Crankshafts that lift a robot's load end in spherical plain bearings, each of which needs a holder in the frame's 8 mm side wall, fitted from outside through a 62 mm bore with four M8 threads on a 78 mm circle. Measured inward from the wall's outer face, the bearing's outer ring (47 mm diameter, 18 wide) spans 12 to 30 mm, its 22 mm inner ring and the shaft's end reach out to 10 mm, and a moving cover passes at 32 mm. The holder sits on a shim, nominally 2 mm and picked at assembly, that sets 0.2 mm of end float per shaft; it carries 7.5 kN radially in a dry, dusty building, and 800 are wanted yearly.

The bearing lies inboard of the wall, close to its crank, so the holder is a flanged cup whose spigot reaches through the bore. It is all round, hence turned, with only the screw holes drilled afterwards.

The 62 mm spigot is 31.5 mm long and stops 2.5 mm short of the moving cover. The 47 mm seat is 17.6 mm deep, which leaves 0.1 mm beside the ring at each end of the shaft. Behind it a 41 mm bore gives a 3 mm shoulder and room for the wider inner ring. The outer end stays closed against dust.

Aluminium is enough: 7500/(47 × 17.6) = 9 MPa on the seat, and 7.5 kN × 13 mm bends the spigot at the wall to about 5 MPa. The 96 mm flange is 8 mm thick.

The part in FreeCAD (millimetres):

```python
"""Bearing housing. z = 0 is the face on the shim."""

import FreeCAD as App
import Part
from FreeCAD import Vector
from math import cos, radians, sin

WALL_T = 8
WALL_X = 290
CRANK_X = 232
CRANK_T = 30
BEARING_SPACER_L = 4
BEARING_X = CRANK_X + CRANK_T + BEARING_SPACER_L
BEARING_OD = 47
BEARING_W = 22
BEARING_OUTER_W = 18
SHIM_T = 2  # under each housing, picked from 0.5 to 4 for the frame as welded: it centres the shaft and leaves 0.2 of end float
HOUSING_X = WALL_X + WALL_T + SHIM_T
HOUSING_D, HOUSING_FLANGE, HOUSING_FLANGE_T, HOUSING_CIRCLE = 62, 96, 8, 78
HOUSING_SEAT, HOUSING_ROOM = BEARING_OUTER_W - 0.4, BEARING_W + 3  # depths from its mouth
CLEAR = {3: 3.4, 4: 4.5, 5: 5.5, 6: 6.6, 8: 9, 10: 11}
SLIP_FIT = 0.04


def circle_of(count, d, start=0):
    angles = [radians(start + 360 * k / count) for k in range(count)]
    return [(d / 2 * cos(a), d / 2 * sin(a)) for a in angles]


def rims(part, *rounds):
    """The circular edges of the given diameters and heights."""
    return [e for e in part.Edges if isinstance(e.Curve, Part.Circle) for d, z in rounds if abs(2 * e.Curve.Radius - d) < 0.01 and abs(e.Curve.Center.z - z) < 0.01]


spigot, mouth = HOUSING_D - SLIP_FIT, BEARING_X + (BEARING_W - BEARING_OUTER_W) / 2 + 0.5 - HOUSING_X
part = Part.makeCylinder(spigot / 2, -mouth, Vector(0, 0, mouth))
part = part.fuse(Part.makeCylinder(HOUSING_FLANGE / 2, HOUSING_FLANGE_T)).removeSplitter()
part = part.cut(Part.makeCylinder(BEARING_OD / 2, HOUSING_SEAT, Vector(0, 0, mouth)))
part = part.cut(Part.makeCylinder((BEARING_OD - 6) / 2, HOUSING_ROOM, Vector(0, 0, mouth)))
part = part.makeChamfer(1, rims(part, (spigot, mouth), (BEARING_OD, mouth), (HOUSING_FLANGE, HOUSING_FLANGE_T)))
for x, y in circle_of(4, HOUSING_CIRCLE, 45):
    part = part.cut(Part.makeCylinder(CLEAR[8] / 2, HOUSING_FLANGE_T + 2, Vector(x, y, -1)))

result = part
Part.show(result)
```
